With a bus plug switched off and its door open, a cover must keep a 12 mm test finger off the live fixed contacts. From the switch shaft and the middle pole, they end 12 mm in front, at heights 80 to 130, and their screws' live heads lie 46 behind, 32 left of each pole, at heights 92 and 118; the cover stands on a steel pan 94 mm behind, with M6 threads 184 mm left and 147 right at heights 100 and 165, and goes round moulded bases from 170 left to 127 right and arc chutes that reach 115 forward and from 76 to 182 up, under a roof at 204 and behind a door 148 forward. Three pairs of 5 mm blades, at 100 mm pitch and 11 mm centres, rise through its underside, with bolts and their disc springs up to height 70, and swing to 66 mm forward there; it goes on from the front, sees arc gas, and 600 are needed a year.

The cover needs a front, two sides and a floor that the blades can swing through. I use 2 mm flame-rated polycarbonate, which insulates and is tough. At 600 a year one blank, cut on a steel-rule die and bent hot, avoids a mould.

The floor lies at 74.5 mm, between the blade bolts and the chutes. Each blade has its own slot 7 mm wide, with 1 mm on either side, too narrow for the finger. The slots run to 70 mm in front, past the blades' furthest point, and are open at the back so the cover slides on over them. That leaves a 4 mm strip between a pair, 115 mm long. With a free end, less than 1 N under the contact bends it 5 mm aside, and the finger passes. So each strip runs on 6 mm, into a socket in the base's face, and carries a 3.5 x 1.5 mm bar of FR-4 glass-epoxy laminate. Two-part polyurethane, which doesn't craze polycarbonate, glues the bar along the strip's underside. On top it would catch the chutes' silicone buffers, only 1 mm above the floor, as the cover slides on; below, it passes 0.5 mm over the bases' own buffers.

Resting at both ends of a 118 mm span, strip and bar have a stiffness EI of 132,000 N mm² sideways and 74,000 upward, with the laminate at 20 GPa and polycarbonate at 2.3. By FL³/48EI, 10 N in the middle bends them 2.6 mm aside or 4.6 mm up. The slot then stays under 10 mm wide, and the finger 3 mm below the contacts. I ask the bases' designer for the sockets: 5 mm wide, 3 high and 7 deep, in line with each pole at height 74.5, in a face 10 mm thick.

The floor stops 5 mm short of the sides, and these end 6 mm above it. The blank folds without a seam, and the gaps stay below 12 mm.

Feet turn outward at the pan, with 7.5 mm holes. Above the front 19 mm stays open, 111 mm from the contacts; that needs a probe test. The sides stay open above too, and there live metal is only about 70 mm away: a screw head on the left, and on the right a contact, round its chute. An 80 mm test finger can reach that far over a plain edge. So the top of each side turns 30 mm outward, which makes the reach about 100 mm. The turned tops end 6 mm before the feet, a gap too narrow for the finger.

The model, in CadQuery:

```python
"""Shield."""

import cadquery as cq

SHIELD_T = 2
POLE_PITCH = 100
BAR_T = 6
BLADE_T = 5
BASE_Y = 46
PAN_Y = 94
SHIELD_X, SHIELD_Y, SHIELD_Z = (-172, 134), -124, (74.5, 185)
SHIELD_SCREWS = [(x, z) for x in (-184, 147) for z in (100, 165)]
BEND_R = 3  # inside radius of the bends
TURN_W, TURN_H, TURN_Y = 30, 10, (-115, 86)  # turned tops: width, height with the bend, ends
RELIEF = 2  # slit at each end of a turned top
TAIL_L = 6  # what the strips between the slots run on beyond the floor
BRACE_W, BRACE_T, BRACE_Y = 3.5, 1.5, (-80, BASE_Y - 2)  # bars under the strips

(left, right), (floor, top), foot = SHIELD_X, SHIELD_Z, PAN_Y - SHIELD_T / 2
half = SHIELD_T / 2


def is_wall_bend(edge):
    """Upright edge at a bend, not at the free end of a flange."""
    return left - SHIELD_T < edge.Center().x < right + SHIELD_T


# Front, sides and screw flanges
walls = (
    cq.Workplane("XY", origin=(0, 0, floor + 7))
    .polyline([
        (left - 22, foot + half),
        (left + half, foot + half),
        (left + half, SHIELD_Y + half),
        (right - half, SHIELD_Y + half),
        (right - half, foot + half),
        (right + 22, foot + half),
        (right + 22, foot - half),
        (right + half, foot - half),
        (right + half, SHIELD_Y - half),
        (left - half, SHIELD_Y - half),
        (left - half, foot - half),
        (left - 22, foot - half),
    ])
    .close()
    .extrude(top - floor - 7)
)
walls = (
    walls.edges("|Z")
    .filter(lambda e: is_wall_bend(e) and SHIELD_Y < e.Center().y < foot)
    .fillet(BEND_R)
)
walls = (
    walls.edges("|Z")
    .filter(lambda e: is_wall_bend(e) and not SHIELD_Y < e.Center().y < foot)
    .fillet(BEND_R + SHIELD_T)
)

# Tops of the sides, turned outward to keep a finger from the live parts
for x, s in ((left, -1), (right, 1)):
    inside, outside, edge = x - s * half, x + s * half, x + s * (half + TURN_W)
    middle = sum(TURN_Y) / 2
    notch = cq.Workplane("XY", origin=(x, middle, top)).box(
        3 * SHIELD_T, TURN_Y[1] - TURN_Y[0] + 2 * RELIEF, 2 * TURN_H
    )
    turned = (
        cq.Workplane("XZ", origin=(0, TURN_Y[1], 0))
        .polyline([
            (inside, top - TURN_H),
            (inside, top),
            (edge, top),
            (edge, top - SHIELD_T),
            (outside, top - SHIELD_T),
            (outside, top - TURN_H),
        ])
        .close()
        .extrude(TURN_Y[1] - TURN_Y[0])
        .edges(cq.NearestToPointSelector((outside, middle, top - SHIELD_T)))
        .fillet(BEND_R)
        .edges(cq.NearestToPointSelector((inside, middle, top)))
        .fillet(BEND_R + SHIELD_T)
    )
    walls = walls.cut(notch).union(turned)

# Floor, bent up into the front
tray = (
    cq.Workplane("YZ", origin=(left + 6, 0, 0))
    .polyline([
        (SHIELD_Y - half, top),
        (SHIELD_Y + half, top),
        (SHIELD_Y + half, floor + half),
        (BASE_Y - 1, floor + half),
        (BASE_Y - 1, floor - half),
        (SHIELD_Y - half, floor - half),
    ])
    .close()
    .extrude(right - left - 12)
)
tray = (
    tray.edges("|X")
    .filter(lambda e: e.Center().y < 0 and floor < e.Center().z < floor + SHIELD_T)
    .fillet(BEND_R)
)
tray = (
    tray.edges("|X")
    .filter(lambda e: e.Center().y < 0 and e.Center().z < floor)
    .fillet(BEND_R + SHIELD_T)
)

# Blade slots, a pair at each pole
slots = (
    cq.Workplane("XY", origin=(0, 0, floor))
    .pushPoints([
        (pole + side * (BAR_T + BLADE_T) / 2, 0)
        for pole in (-POLE_PITCH, 0, POLE_PITCH)
        for side in (-1, 1)
    ])
    .box(BLADE_T + 2, 140, 2 * SHIELD_T)
    .edges("|Z")
    .fillet(2)
)

# Ends of the strips between the slots, which enter sockets in the bases
tails = (
    cq.Workplane("XY", origin=(0, BASE_Y - 1 + TAIL_L / 2, floor))
    .pushPoints([(pole, 0) for pole in (-POLE_PITCH, 0, POLE_PITCH)])
    .box(BAR_T - 2, TAIL_L, SHIELD_T)
)

# Bars of glass-epoxy laminate, glued under the strips
braces = (
    cq.Workplane("XY", origin=(0, sum(BRACE_Y) / 2, floor - half - BRACE_T / 2))
    .pushPoints([(pole, 0) for pole in (-POLE_PITCH, 0, POLE_PITCH)])
    .box(BRACE_W, BRACE_Y[1] - BRACE_Y[0], BRACE_T)
)

screws = (
    cq.Workplane("XZ", origin=(0, foot, 0))
    .pushPoints(SHIELD_SCREWS)
    .circle(7.5 / 2)
    .extrude(7, both=True)
)

result = walls.union(tray).cut(slots).union(tails).union(braces).cut(screws)
```
